Job: link two pivots 80 mm apart in the parallelograms of a small robot arm. Each arm uses two, one to drive the forearm and one to keep the hand level, so 4,000 are needed a year.

1. Both pivots are M3 screws with parallel axes.
2. At one end the screw turns freely in the neighbouring plate, so it must be held by the rod. On the drive rod a 3 mm spacer lies between the two, and their mid-planes are 6.5 mm apart.
3. At the other end the screw is fixed in the neighbour, and the rod turns on it.
4. Worst load: the drive motor stalls at 0.18 N m on a 34 mm crank that stands 20° from the rod's line. The rod may be pushed or pulled.
5. Dry classroom; pupils fit it with a screwdriver, and the mechanism should stay visible.

The load is 0.18 / (0.034 x sin 20°) = 15.5 N along the rod. Pushing is the worse case, because a thin strip buckles.

A strip of clear acrylic, 7 mm wide and 3 mm thick, buckles at π² x 3,000 x 15.75 / 80² = 73 N, almost five times the load. At the larger hole the pull gives 15.5 / (3.8 x 3) = 1.4 MPa. Bending counts for more, because the forearm pulls from beside the drive rod: at the smaller hole, 15.5 x 6.5 = 101 N mm on a section modulus of 4.4 x 3² / 6 = 6.6 mm³ gives 15 MPa, or about 16 MPa with the pull. That is a quarter of the 70 MPa or so at which acrylic breaks. A plain bar with round ends is therefore enough, cut by laser in one pass.

The two holes differ on purpose. One is 2.6 mm, so the M3 screw forms its own thread and needs no nut. The other is 3.2 mm, so the rod turns on the screw. Both uses have one held and one running end, and a single shape serves for both.

The part in CadQuery (millimetres):

```python
"""Rod. The push rod and the rear levelling rod."""

import cadquery as cq

SHEET = 3                      # acrylic sheet sorted to 0.1, as the arm's other plates need
CLEAR_D = 3.2                  # an M3 screw runs in this hole
PILOT_D = 2.6                  # an M3 screw forms its thread in this hole
LINK = 80                      # between the two holes
ROD_W = 7

length = LINK
first_hole = PILOT_D
second_hole = CLEAR_D

result = (
    cq.Workplane("XY")
    .center(length / 2, 0)
    .slot2D(length + ROD_W, ROD_W)
    .extrude(SHEET)
    .cut(cq.Workplane("XY").circle(first_hole / 2).extrude(SHEET))
    .cut(cq.Workplane("XY").center(length, 0).circle(second_hole / 2).extrude(SHEET))
)
```
